Each of the two jaws that hold a drone's cargo box rocks through about 26° on one of these. From the outer face of the first housing cheek, the datum, the pin passes a 4.7 mm cheek, a bronze bush 8 mm long with a 5 mm bore, and a second 4.7 mm cheek that ends 18 mm away; the cheeks' holes are 5.2 mm. If the jaw jams against the servo, the bush presses on the pin with about 500 N. It must come out for service without damage to the plastic housing, and rain and dust get in. The flight team will use 80 a year.

A wet pivot in a bronze bush calls for stainless steel, and grade 303 turns cleanly. The pin is turned, grooved and parted from bar in one chucking.

At 4.96 mm diameter it has 0.04 mm of play in the bush. Under 500 N each cheek takes 250 N. Bending at the middle of the bush is about 250 × 4.65 = 1,160 N mm, and over 12 mm³ that gives 97 MPa, against roughly 240 MPa yield.

An 8 mm head, 1.5 mm thick, stops it on the first cheek. Beyond the second, a 4 mm groove takes a standard spring clip, so the pin pulls out with no press fit in the plastic. The groove starts 18.5 mm from the head, which leaves 0.5 mm of end play. It lies outside the loaded length. The end is chamfered by 0.5 mm to find the holes.

The model, in build123d:

```python
"""Jaw pin."""

from build123d import *

JAW_PIN_D = 4.96
JAW_PIN_HEAD = 8
CHEEK_OUT = 9
CLIP_GROOVE = 4
JAW_PIN_GROOVE = 2 * CHEEK_OUT + 0.5
JAW_PIN_L = 2 * CHEEK_OUT + 3
JAW_PIN_HEAD_H = 1.5
CLIP_GROOVE_W = 0.75


def outline(points, radius=0, plane=Plane.XY):
    """A polygon with rounded corners; radius is one size, or one for each corner."""
    radii = radius if isinstance(radius, list) else [radius] * len(points)
    clockwise = sum(a[0] * b[1] - a[1] * b[0] for a, b in zip(points, points[1:] + points[:1])) < 0
    with BuildSketch(plane) as sketch:
        Polygon(*(points[::-1] if clockwise else points), align=None)
        for corner, r in zip(points, radii):
            if r:
                fillet(sketch.vertices().sort_by_distance((*corner, 0))[0], r)
    return sketch.sketch


def turned(points, radius=0, mode=Mode.ADD):
    revolve(outline(points, radius, Plane.XZ), Axis.Z, mode=mode)


r, groove = JAW_PIN_D / 2, JAW_PIN_GROOVE
with BuildPart() as pin:
    turned([(0, -JAW_PIN_HEAD_H), (JAW_PIN_HEAD / 2, -JAW_PIN_HEAD_H), (JAW_PIN_HEAD / 2, 0), (r, 0), (r, groove),
            (CLIP_GROOVE / 2, groove), (CLIP_GROOVE / 2, groove + CLIP_GROOVE_W),
            (r, groove + CLIP_GROOVE_W), (r, JAW_PIN_L - 0.5), (r - 0.5, JAW_PIN_L), (0, JAW_PIN_L)])  # groove to DIN 6799

result = pin.part
```
